Please design the sliding jaw for the first track of a scroll chuck that grips drums from inside. Measure radii from the chuck's axis and heights from the floor of the jaw's way.

The way is 50 mm wide and begins at 138 mm radius with 11 mm corners, and hold-down bars cover it at 25 mm height, leaving a 34 mm gap between them. Through the floor runs a slot 37 mm wide, 21 mm deep, from 150 to 244 mm radius, with 9 mm corners. Its ends must stop the jaw after 8 mm inward and 40 mm outward travel.

Below, the scroll's top lies at −21.3 mm. Its spiral groove is 9 mm wide, 8 mm deep, with 18 mm pitch. At the reference position the groove crosses this jaw at 166 and 184 mm.

A gripping piece sits on top with two M10 screws 48 mm apart and a 10 mm dowel midway, outermost at 340 mm. It must also fit 48 and 96 mm further in. Grip is 8.6 kN, 112 mm up. One per chuck, 120 a year.

The slot's ends fix the keel: 158 to 204 mm radius and 36 mm wide, which gives exactly 8 mm in and 40 mm out. Above it the jaw is a plain bar, 49.9 × 24.9 mm, running out to 400 mm so that the outermost gripping place is well supported.

Two teeth reach 7.2 mm into the spiral. Each is 30 mm wide and 8.7 mm thick. If one tooth took all 8.6 kN, its shear stress would be about 34 MPa. The inside is flat and the outside has a 120 mm radius, tighter than the groove's curve, so the teeth bear near their middle and not on their corners as the radius changes.

Three dowel holes and four M10 threads, all at 48 mm pitch, give the three places. This equals the whole travel, so the gripping ranges join without a gap.

I mill it from C45 flat bar and induction-harden the teeth, which slide under load.

The part in CadQuery (millimetres):

```python
"""Jaw. x is the radius from the chuck's axis, and the floor of the jaw's way lies at z = 993."""

import math

import cadquery as cq

SKIM = 2  # a seat on raw plate is milled so deep

CHUCK_Z = (970, 1020)
CHUCK_SEAT = CHUCK_Z[0] + SKIM  # the body's milled face over hub and scroll
SCROLL_TOP = CHUCK_SEAT - 0.3
SPIRAL_PITCH = 18
GROOVE_W = 9
GROOVE_DEPTH = 8
TOOTH_AT, TOOTH_W, TOOTH_R, TOOTH_PLAY, KEEL_X, KEEL_W, KEEL_R = 166, 30, 120, 0.1, (158, 204), 36, 9
JAW_IN, JAW_OUT = 8, 40  # the jaws' travel from where they grip the drum
JAW_W, JAW_Z, JAW_X = 50, 993, (KEEL_X[0], 400)
JAW_STEP, JAW_DOWEL = JAW_IN + JAW_OUT, 340
GIB_Z = CHUCK_Z[1] - SKIM
JAW_TOP, KEEL_Z, TOOTH_Z = GIB_Z - 0.1, CHUCK_SEAT + 0.1, SCROLL_TOP - GROOVE_DEPTH + 0.8
JAW_DOWELS = [(JAW_DOWEL - JAW_STEP * k, 0) for k in range(3)]
JAW_TAPS = [(JAW_DOWEL + JAW_STEP * (0.5 - k), 0) for k in range(4)]


def jaw_tooth(middle):  # flat inside and round outside
    inner, outer = middle - GROOVE_W / 2 + TOOTH_PLAY, middle + GROOVE_W / 2 - 2 * TOOTH_PLAY
    corner = outer - TOOTH_R + math.sqrt(TOOTH_R**2 - (TOOTH_W / 2) ** 2)
    return (
        cq.Workplane("XY", origin=(0, 0, TOOTH_Z))
        .moveTo(inner, -TOOTH_W / 2)
        .lineTo(corner, -TOOTH_W / 2)
        .threePointArc((outer, 0), (corner, TOOTH_W / 2))
        .lineTo(inner, TOOTH_W / 2)
        .close()
        .extrude(KEEL_Z - TOOTH_Z)
    )


def jaw_teeth(number):
    """Each jaw has its two teeth a third of a pitch further out than the one before."""
    return [jaw_tooth(TOOTH_AT + SPIRAL_PITCH * (k + (number - 1) / 3)) for k in range(2)]


number = 1

keel = (
    cq.Workplane("XY", origin=(KEEL_X[0], 0, KEEL_Z))
    .box(KEEL_X[1] - KEEL_X[0], KEEL_W, JAW_Z - KEEL_Z, centered=(False, True, False))
    .edges("|Z")
    .fillet(KEEL_R)
)

jaw = (
    cq.Workplane("XY", origin=(JAW_X[0], 0, JAW_Z))
    .box(JAW_X[1] - JAW_X[0], JAW_W - 0.1, JAW_TOP - JAW_Z, centered=(False, True, False))
    .union(keel)
)
for tooth in jaw_teeth(number):
    jaw = jaw.union(tooth)

result = (
    jaw.faces(">Z")
    .workplane(origin=(0, 0, JAW_TOP))
    .pushPoints(JAW_DOWELS + JAW_TAPS)
    .hole(10, JAW_TOP - JAW_Z)
)
```
